Folding drone arms need a fixed inner joint half, 1,600 a year, that sits in a square tube on the frame and carries 77 N m of upward bending when the rotor pulls hardest. Taking x outward from the tube's end and y toward the fold, the tube is 36 mm square inside, with M4 clearance holes at x −7 and −31, y ±13, top and bottom. The arm's half is a 48 mm barrel that butts at x 28 and has a 14.8 mm thick tongue on a vertical 5 mm spring pin, 28 mm long, at x 28, y 15; it must swing 124° and stop there. A lock sleeve, bored 50.15 mm from x 3.6 and threaded M50 × 1.5 from x 12 to 24, screws on over the joint and must not shake loose, and cables with 10 mm wide lugs pass through the middle in a wet, dusty place.

One piece must be square at one end and threaded at the other, so I turn it from 6061-T6 bar and mill the square and the fork. Hard anodising protects the thread and the faces from wear.

The square is 35.7 mm, 38 mm long, and slides into the tube with 0.15 mm a side. Eight tapped M4 holes hold it. At the outer ones the bending gives about 14 MPa, with the holes and the 18 mm cable bore taken out. A 56 mm flange bears on the tube's end.

Next comes a groove for a 46 × 2 mm O-ring. The sleeve's bore squeezes it by 11%, and its drag resists loosening. The M50 × 1.5 thread follows.

Two 7.5 mm ears hold the pin in 4.95 mm holes, tight enough to keep it in place, with a 15 mm gap for the tongue. On the fold side the body is cut back to x 10.4, where the arm's barrel meets it at 124°.

The part in CadQuery (millimetres):

```python
"""Hinge plug."""

import math
import cadquery as cq

BOLT_OFFSET = 13
PLUG, PLUG_LENGTH, PLUG_BORE, PLUG_SCREWS = 35.7, 38, 18, (-7, -31)
FLANGE_D, FLANGE_T, BARREL_D = 56, 3, 48
SEAL_X = 6.5
SEAL_GROOVE_D = 46.6
SEAL_GROOVE_W = 2.6
PIN_X, PIN_Y, PIN_D, KNUCKLE = 28, 15, 5, 5
EAR_HOLE = PIN_D - 0.05
TONGUE = 15
EARS = 30
FLAT_X = 22
FOLD = 124
THREAD_D = 50
THREAD_TO = 21.5
STOP_X = round(PIN_X - (BARREL_D / 2 - PIN_Y - (THREAD_D / 2 - PIN_Y) * math.cos(math.radians(FOLD))) / math.sin(math.radians(FOLD)), 2)
SIDES = (1, -1)


def turned_x(profile):
    """The half section through (diameter, x) points, revolved about x."""
    return (
        cq.Workplane("XY")
        .polyline([(x, d / 2) for d, x in profile])
        .close()
        .revolve(360, (0, 0, 0), (1, 0, 0))
    )


PLUG_HOLES = [(x, s * BOLT_OFFSET) for x in PLUG_SCREWS for s in SIDES]
PLUG_OUTSIDE = [(BARREL_D, PIN_X + KNUCKLE), (BARREL_D, THREAD_TO), (THREAD_D, THREAD_TO - 1), (THREAD_D, FLANGE_T), (FLANGE_D, FLANGE_T)]

part = turned_x([(0, PIN_X + KNUCKLE), *PLUG_OUTSIDE, (FLANGE_D, 0), (0, 0)])

# The room round the ears, seen from above
clearance = (
    cq.Workplane("XY")
    .moveTo(PIN_X, -30)
    .lineTo(40, -30)
    .lineTo(40, 30)
    .lineTo(STOP_X, 30)
    .lineTo(STOP_X, PIN_Y + KNUCKLE)
    .lineTo(PIN_X, PIN_Y + KNUCKLE)
    .tangentArcPoint((PIN_X + KNUCKLE, PIN_Y), relative=False)
    .lineTo(PIN_X + KNUCKLE, PIN_Y - KNUCKLE)
    .lineTo(PIN_X, PIN_Y - KNUCKLE)
    .close()
    .extrude(30, both=True)
)
part = part.cut(clearance)

# The slot for the tongue, and the flats outside the ears
part = part.cut(
    cq.Workplane("XY", origin=(STOP_X, 0, 0)).box(30, 30, TONGUE, centered=(False, False, True))
)
for s in SIDES:
    part = part.cut(
        cq.Workplane("XY", origin=(FLAT_X, 0, s * (EARS / 2 + 5))).box(20, 60, 10, centered=(False, True, True))
    )

plug = (
    cq.Workplane("YZ")
    .rect(PLUG, PLUG)
    .extrude(-PLUG_LENGTH)
    .edges("|X")
    .fillet(2)
    .faces("<X")
    .edges()
    .chamfer(0.5)
)
part = part.union(plug)

seal_groove = (
    cq.Workplane("YZ", origin=(SEAL_X, 0, 0))
    .circle(THREAD_D / 2 + 1)
    .circle(SEAL_GROOVE_D / 2)
    .extrude(SEAL_GROOVE_W / 2, both=True)
)
part = part.cut(seal_groove)

part = part.cut(cq.Workplane("YZ").circle(PLUG_BORE / 2).extrude(50, both=True))
part = part.cut(cq.Workplane("XY").center(PIN_X, PIN_Y).circle(EAR_HOLE / 2).extrude(30, both=True))
for s in SIDES:
    part = part.cut(
        cq.Workplane("XY", origin=(0, 0, s * PLUG / 2)).pushPoints(PLUG_HOLES).circle(4 / 2).extrude(-s * 10)
    )

result = part
```
